One short axle per wheel carries a toy robot's weight and passes the motor's torque to a plastic hub. Measure outward from the inner face of the inner bearing.

Two bearings, bore 6 mm, lie at 0 to 3 and 14.5 to 17.5. Their inner rings are 7.2 mm across; from there out to 8.8 mm the shields lie 0.2 mm back from the bearing's face. The axle must hold both in place endways: a 0.5 mm shim and a standard 6 mm circlip go on at the inner end, a stop at the outer.

The gearmotor's shaft comes in from the inner side, ending at 1.7. It is 3 mm thick with a flat at 2.5. Motor screw heads reach to -5.5.

Past a felt ring with an 8.6 mm bore, the hub covers 19.2 to 25.5 and will be moulded to your drive shape. An M2.5 x 8 screw holds it on, through 2.9 mm of hub floor and washer. Stall torque is 0.12 N m, the wheel load up to 47 N. 20,000 a year, in damp and drool.

Starting from 7 mm hexagon bar gives the hub its drive without any milling. The corners measure 8.1 mm and pass the felt's 8.6. Free-cutting steel suits turning and tapping in these numbers, and nickel plating keeps off the damp.

The journal is turned to 5.98 mm for 20.2 mm. Where the hexagon begins, it forms the stop against the outer bearing. Its corners reach past the inner ring, but clear the shield by 0.2 mm. A groove 5.7 mm across and 0.8 wide takes the circlip, with 0.1 mm of end play.

The motor's end has a D bore 4.7 mm deep, 0.1 mm larger than the shaft, which enters it by 4.4 mm. It is drilled off centre and broached, and the drill hole goes on to 6.5 mm to take the chips. Under the groove 1.3 mm of wall is left, where stall torque makes only about 4 MPa of shear.

The other end is tapped M2.5 for 6.5 mm. The screw uses 5.1 of that and pulls the hub's floor onto the axle's end.

CAD program (build123d, mm):

```python
"""Stub axle. Hexagon bar with a turned journal; z = 0 is the end that takes the motor's D shaft."""

import math
from build123d import *

CUT = Mode.SUBTRACT
BEARING_BORE = 6
PLATE_X = 48.5
TUBE_END_X = 66
AXLE_X, AXLE_END_X, AXLE_PLAY, AXLE_HEX = 45.8, 74, 0.02, 7
AXLE_THREAD = 2.5
AXLE_TAPPED = 6.5
TAP_DRILL = 2.05
TAP_DRILL_DEPTH = 8
AXLE_CHAMFER, D_BORE_DEPTH, D_BORE_PLAY, D_BORE_MOUTH, D_PILOT_DEPTH = 0.3, 4.7, 0.1, 3.7, 6.5
CLIP_T, CLIP_GROOVE_D, CLIP_GROOVE_W, END_PLAY = 0.7, 5.7, 0.8, 0.1  # DIN 471 6 x 0.7
SHIM_T = 0.5
SHAFT_D = 3
SHAFT_FLAT = 2.5
BASE = (Align.CENTER, Align.CENTER, Align.MIN)


def up(z):
    return Plane.XY.offset(z)


def tan(degrees):
    return math.tan(math.radians(degrees))


def span(u0, u1, v0, v1, radius=0, mode=Mode.ADD):
    """A rectangle between limits, in the open sketch."""
    with Locations(((u0 + u1) / 2, (v0 + v1) / 2)):
        RectangleRounded(u1 - u0, v1 - v0, radius, mode=mode) if radius else Rectangle(u1 - u0, v1 - v0, mode=mode)


def rounds(plane, places, d, length, taper=0, mode=Mode.ADD):
    """Bosses or holes on a plane of the open part, d across at the plane and narrowing by taper."""
    with Locations(*[plane * Pos(*place) for place in places]):
        if taper:
            Cone(d / 2, d / 2 - length * tan(taper), length, align=BASE, mode=mode)
        else:
            Cylinder(d / 2, length, align=BASE, mode=mode)


def turned(profile, mode=Mode.ADD):
    """Revolves (r, z) corners about z, in the open part."""
    with BuildSketch(Plane.XZ) as section:
        Polygon(*profile, align=None)
    revolve(section.sketch, Axis.Z, mode=mode)


def hexagon(across_flats):
    RegularPolygon(across_flats / 2, 6, major_radius=False)


def d_section(play):
    """The gearmotor's D shaft, with its flat toward +y."""
    with BuildSketch() as section:
        Circle((SHAFT_D + play) / 2)
        span(-SHAFT_D, SHAFT_D, SHAFT_FLAT - (SHAFT_D - play) / 2, SHAFT_D, mode=CUT)
    return section.sketch


JOURNAL_L, AXLE_L = TUBE_END_X - AXLE_X, AXLE_END_X - AXLE_X
CLIP_X = PLATE_X - END_PLAY - SHIM_T - CLIP_T
GROOVE_Z = CLIP_X - AXLE_X
D_PILOT_Y = (SHAFT_FLAT - SHAFT_D) / 2  # the D is drilled off centre; the hole's end takes the broach's chips

r, c, clip, flat = (BEARING_BORE - AXLE_PLAY) / 2, AXLE_CHAMFER, CLIP_GROOVE_D / 2, AXLE_HEX / 2
with BuildPart() as axle:
    turned([(0, D_BORE_MOUTH / 2), (D_BORE_MOUTH / 2, 0), (r - c, 0), (r, c), (r, GROOVE_Z), (clip, GROOVE_Z), (clip, GROOVE_Z + CLIP_GROOVE_W),
            (r, GROOVE_Z + CLIP_GROOVE_W), (r, JOURNAL_L), (0, JOURNAL_L)])
    with BuildSketch(up(JOURNAL_L)):
        hexagon(AXLE_HEX)
    extrude(amount=AXLE_L - JOURNAL_L)
    turned([(flat - c, AXLE_L), (flat + 1, AXLE_L - 1 - c), (flat + 1, AXLE_L)], CUT)
    extrude(d_section(D_BORE_PLAY), amount=D_BORE_DEPTH, mode=CUT)
    rounds(up(0), [(0, D_PILOT_Y)], SHAFT_FLAT, D_PILOT_DEPTH, mode=CUT)
    with Locations((0, D_PILOT_Y, D_PILOT_DEPTH)):
        Cone(SHAFT_FLAT / 2, 0, 0.3 * SHAFT_FLAT, align=BASE, mode=CUT)
    turned([(0, AXLE_L), (0, AXLE_L - TAP_DRILL_DEPTH - 0.3 * TAP_DRILL), (TAP_DRILL / 2, AXLE_L - TAP_DRILL_DEPTH), (TAP_DRILL / 2, AXLE_L - AXLE_TAPPED),
            (AXLE_THREAD / 2, AXLE_L - AXLE_TAPPED), (AXLE_THREAD / 2, AXLE_L)], CUT)

result = axle.part
```
